Each wheel of a snow thrower is driven through a small planetary set. Three of these gears run between its sun and its ring.

Interfaces, from the set's axis:
- sun with 18 teeth and ring with 42 internal teeth, module 1.5, pressure angle 20 degrees;
- fixed steel pins, 6 mm across and 12 mm long, on a 22.5 mm radius;
- 12.6 mm between the faces on either side.

Duty: in a turn one set takes the whole 11 Nm of the drive shaft at its sun. The gear spins at up to 1,400 rpm on its pin whenever the ring is let go. It is greased at assembly and then left alone, in the cold. Two sets per machine make 300,000 gears a year.

Sun and ring leave (42 - 18) / 2 = 12 teeth. At 300,000 a year a plain spur gear is pressed from powder: sintered steel, hardened, with only the bore ground.

The load per tooth is 11 Nm / 13.5 mm / 3 = 270 N. Over a 12 mm face that bends the tooth with about 60 MPa, so strength is ample. The width simply fills the room, with 0.3 mm free at each side.

Steel on a steel pin would seize without fresh grease, so the bore is 8 mm and takes a pressed-in bronze bush, 1 mm thick and 10 mm long. The pin carries two tooth loads, 540 N, which is 9 MPa on the bush. Between bore and tooth roots 3.1 mm of metal remain, enough for the press fit.

The teeth are cut back for 0.15 mm of backlash, so that three planets mesh at once despite small errors in the pins' places.

CAD program (CadQuery, mm):

```python
"""Planet gear, drawn about its own axis, which lies 22.5 mm from the set's axis."""

from math import acos, cos, degrees, pi, radians, sin, sqrt
import cadquery as cq

PLANET_W = 12
PLANET_PIN = 6
PLANET_M = 1.5
PLANET_TEETH = 12
WRAPPED = 1


def polar(r, angle):
    return r * cos(radians(angle)), r * sin(radians(angle))


def teeth(m, n, lash=0.25, tip=1.0, root=1.25, toe=0.32):
    """Involute teeth, 20 degrees, the first one on +x; tip and root in modules from the pitch circle, toe is the root fillet."""
    base, low, high = m * n / 2 * cos(radians(20)), m * (n / 2 - root), m * (n / 2 + tip)

    def roll(r):
        return degrees(sqrt(max((r / base) ** 2 - 1, 0)) - acos(min(base / r, 1)))

    def half(r):
        return degrees((pi * m / 2 - lash) / (m * n)) + roll(m * n / 2) - roll(r)

    blend = toe * m
    foot = max(base, low + blend)
    flank = [(r, half(r)) for r in (foot + (high - foot) * f for f in (0, 0.12, 0.3, 0.62, 1))]
    fillet_arc = [(low + blend * rise, half(foot) + degrees(blend * out / low)) for rise, out in ((1, 0), (0.3, 0.3), (0, 1))]
    toe_angle = fillet_arc[2][1]

    profile = cq.Workplane("XY").moveTo(*polar(low, -toe_angle))
    for a in (360 * k / n for k in range(n)):
        rising = [polar(r, a - b) for r, b in fillet_arc[::-1] + flank]
        falling = [polar(r, a + b) for r, b in flank[::-1] + fillet_arc]

        profile = profile.threePointArc(rising[1], rising[2])
        if base > low + blend:
            profile = profile.lineTo(*rising[3])
        profile = (
            profile.threePointArc(rising[4], rising[5])
            .threePointArc(rising[6], rising[7])
            .threePointArc(polar(high, a), falling[0])
            .threePointArc(falling[1], falling[2])
            .threePointArc(falling[3], falling[4])
        )
        if base > low + blend:
            profile = profile.lineTo(*falling[5])
        profile = profile.threePointArc(falling[6], falling[7]).threePointArc(
            polar(low, a + 180 / n), polar(low, a + 360 / n - toe_angle)
        )
    return profile.close()


def make_planet_gear():
    return (
        teeth(PLANET_M, PLANET_TEETH, 0.15)
        .moveTo(0, 0)
        .circle(PLANET_PIN / 2 + WRAPPED)
        .extrude(PLANET_W)
    )


result = make_planet_gear()
```
